In our wheel motor the winding stands still and the wheel turns round it. We need the piece that holds the stator on the fixed axle and leads its heat away.

Datum: the stator's inboard end, positive outward. The stator is 24 long with a 68 bore; a 3 mm pin, 12 long, lies half in that bore from the datum. From radius 36 outward the windings stand out 5 at both ends. The axle has a 23 collar up to 16, then a 20.05 seat to 31.9 with a 6 x 6 x 14 key centred at 24.5, its top 12.5 from the axis. Seen from outboard, the stator's pin lies 90 degrees clockwise from the key. A shim begins at 32.4.

A sensor board stands 7 inboard of the datum, on two M3 screws at radius 31, 38 degrees either side of the key. The leads enter the axle inboard of the collar's end and need open space there.

Peak torque is 15 N m. Quantity: 400 a year.

Heat and a round fit on both sides point to aluminium, turned from bar; I take 6061-T6.

The shape is a cup, open inboard. Its 56 bore leaves the leads room round the axle, and its wall, about 6 thick, takes the two M3 threads for the sensor board. The outside is 67.9, which leaves 0.1 for retaining compound in the stator. A 71 flange, 2 thick, stops the stator at 24 and stays clear of the windings.

The hub is 32 across and 16 long, from the collar at 16 to 32, just short of the shim. Its 20.00 bore presses on the axle by 0.05. The key takes the torque: 15,000 / 10 = 1,500 N on 2.5 x 8 gives 75 MPa, well within this alloy. At the stator the half-sunk pin sees 15,000 / 34 = 441 N, about 25 MPa on its side, so the bond need not hold alone.

Six 10 mm holes pass through the web.

The model, in OpenSCAD:

```openscad
// Stator carrier. z runs outward along the axle; the datum, the stator's inboard end, lies at z = -10.

$fn = 192;
eps = 0.01;

SIDES = [-1, 1];  // left, right
LEAD_IN = 0.5;
BOND = 0.1;  // play on the diameter for retaining compound
STATOR_BORE = 68;
STACK_FROM = -10;
STACK = 24;
STATOR_PIN = 3;  // lies half in the carrier and half in the stator, under a tooth
STATOR_PIN_LENGTH = 12;
HUB_FROM = 6;
HUB_TO = 22;
HUB_BORE = 20;
HUB_D = 32;
KEY = 6;
HUB_KEYWAY = 12.8;
CUP_BORE = 56;
CUP_FLANGE_D = 71;
CUP_FLANGE = 2;
CUP_HOLE = 10;
CUP_HOLE_R = 22;
HALL_SCREW_R = 31;
HALL_SCREW_ANGLE = 38;
HALL_THREAD = 9;
HALL_SCREWS = [for (s = SIDES) HALL_SCREW_R * [s * sin(HALL_SCREW_ANGLE), cos(HALL_SCREW_ANGLE)]];

// A round piece from its half section, as [diameter, z] corners.
module turned(points) {
    rotate_extrude()
        polygon([for (p = points) [p[0] / 2, p[1]]]);
}

// A blind tapped hole down from z = 0: the thread, then the tap drill and its point.
module tapped_hole(d, pitch, thread) {
    core = d - pitch;
    depth = thread + 3 * pitch;
    turned([
        [0, eps], [d, eps], [d, -thread], [core, -thread],
        [core, -depth], [0, -depth - 0.18 * core]
    ]);
}

CUP_OUTSIDE = [
    [STATOR_BORE - 1, STACK_FROM],
    [STATOR_BORE - BOND, STACK_FROM + LEAD_IN],
    [STATOR_BORE - BOND, STACK_FROM + STACK],
    [CUP_FLANGE_D, STACK_FROM + STACK]
];
CUP_BACK = [
    [CUP_FLANGE_D, STACK_FROM + STACK + CUP_FLANGE],
    [HUB_D, STACK_FROM + STACK + CUP_FLANGE],
    [HUB_D, HUB_TO - LEAD_IN],
    [HUB_D - 1, HUB_TO]
];
CUP_INSIDE = [
    [HUB_BORE, HUB_TO],
    [HUB_BORE, HUB_FROM + LEAD_IN],
    [HUB_BORE + 1, HUB_FROM],
    [CUP_BORE, HUB_FROM],
    [CUP_BORE, STACK_FROM + LEAD_IN],
    [CUP_BORE + 1, STACK_FROM]
];

module cup() {
    difference() {
        turned(concat(CUP_OUTSIDE, CUP_BACK, CUP_INSIDE));

        // keyway
        translate([-KEY / 2, 0, HUB_FROM - eps])
            cube([KEY, HUB_KEYWAY, HUB_TO - HUB_FROM + 2 * eps]);

        // holes through the web
        for (a = [0 : 60 : 300])
            rotate([0, 0, a])
                translate([CUP_HOLE_R, 0, HUB_FROM - 1])
                    cylinder(d = CUP_HOLE, h = STACK_FROM + STACK + CUP_FLANGE - HUB_FROM + 2);

        // stator pin
        translate([STATOR_BORE / 2, 0, STACK_FROM - eps])
            cylinder(d = STATOR_PIN + BOND, h = STATOR_PIN_LENGTH + eps);

        // hall sensor screws
        for (p = HALL_SCREWS)
            translate([p[0], p[1], STACK_FROM])
                rotate([180, 0, 0])
                    tapped_hole(3, 0.5, HALL_THREAD);
    }
}

cup();
```
